Under a drone's belly hangs the fixed lid of a cargo box, carried by six posts, three abreast near each end, and by one rail near each long edge, which also steadies it. Take the lid's top, at mid-length on the aircraft's centreline, as datum: the belly is 60 mm up and offers the rail two M6 threads, 85 mm out and 155 mm fore and aft, while the lid takes two M5 screws 97 mm out and 120 mm fore and aft. The lid is 404 mm long and reaches 126 mm out. The upper screws must be driven from below before the lid goes on; at 2.5 g the box's two latches on each long edge pull 59 N each, close to the lower screws, so count on 120 N hanging from each rail, outdoors, and we make 80 a year.

This is a light hanger 60 mm high that must also stop the lid swaying lengthwise. A channel in 1 mm 5052 sheet, laser cut and bent twice, gives two screw faces joined by a deep web.

The web stands 107 mm from the centreline and the 36 mm flanges turn inward, so they cover both screw rows while the outside stays smooth. At 376 mm long, the rail stays within the lid. Each upper screw holds 60 N, 21.5 mm in from the web's middle; if only 50 mm of the flange's length bends with it, that makes 6 × 60 × 21.5 / (50 × 1²) = 155 MPa, and 5052-H32 yields at 160 or more.

The M6 heads would be trapped above the lower flange, so that flange has a 12 mm hole under each one. The 10.5 mm button head and its key pass straight through. Seven 26 mm holes lighten the web and leave its edges whole. Paint covers the cut edges outdoors.

CAD program (CadQuery, mm):

```python
"""Cargo rail. The origin is on the lid's top at mid-length, at the web's outer face, 107 mm out from the centreline; x runs outward, y along the lid, z up."""

import cadquery as cq

BOTH = (1, -1)
CLEAR = {3: 3.4, 4: 4.5, 5: 5.5, 6: 6.6}
BELLY_Z = 467
CARGO_Y = (830, 1140)
BEAM_INNER = 85
BOX_Y = 985
LID_TOP = 407
RAIL_X, RAIL_L, RAIL_FLANGE, RAIL_T, RAIL_SCREWS, RAIL_HOLES = 107, 376, 36, 1, (97, 120), (7, 48, 26)
POST_H = BELLY_Z - LID_TOP

CARGO_POINTS = [(BEAM_INNER - RAIL_X, y - BOX_Y) for y in CARGO_Y]
SCREW_POINTS = [(RAIL_SCREWS[0] - RAIL_X, s * RAIL_SCREWS[1]) for s in BOTH]

inside = (
    cq.Workplane("XY", origin=(-RAIL_FLANGE, 0, RAIL_T))
    .box(RAIL_FLANGE - RAIL_T, RAIL_L, POST_H - 2 * RAIL_T, centered=(False, True, False))
    .edges("|Y and >X")
    .fillet(RAIL_T)
)
rail = (
    cq.Workplane("XY", origin=(-RAIL_FLANGE, 0, 0))
    .box(RAIL_FLANGE, RAIL_L, POST_H, centered=(False, True, False))
    .edges("|Y and >X")
    .fillet(2 * RAIL_T)
    .cut(inside)
)

cargo_holes = (
    cq.Workplane("XY", origin=(0, 0, POST_H))
    .pushPoints(CARGO_POINTS)
    .circle(CLEAR[6] / 2)
    .extrude(-RAIL_T)
)
driver_holes = cq.Workplane("XY").pushPoints(CARGO_POINTS).circle(12 / 2).extrude(RAIL_T)  # for the driver
screw_holes = cq.Workplane("XY").pushPoints(SCREW_POINTS).circle(CLEAR[5] / 2).extrude(RAIL_T)
web_holes = (
    cq.Workplane("YZ", origin=(0, 0, POST_H / 2))
    .rarray(RAIL_HOLES[1], 1, RAIL_HOLES[0], 1)
    .circle(RAIL_HOLES[2] / 2)
    .extrude(-RAIL_T)
)

result = rail.cut(cargo_holes).cut(driver_holes).cut(screw_holes).cut(web_holes)
```
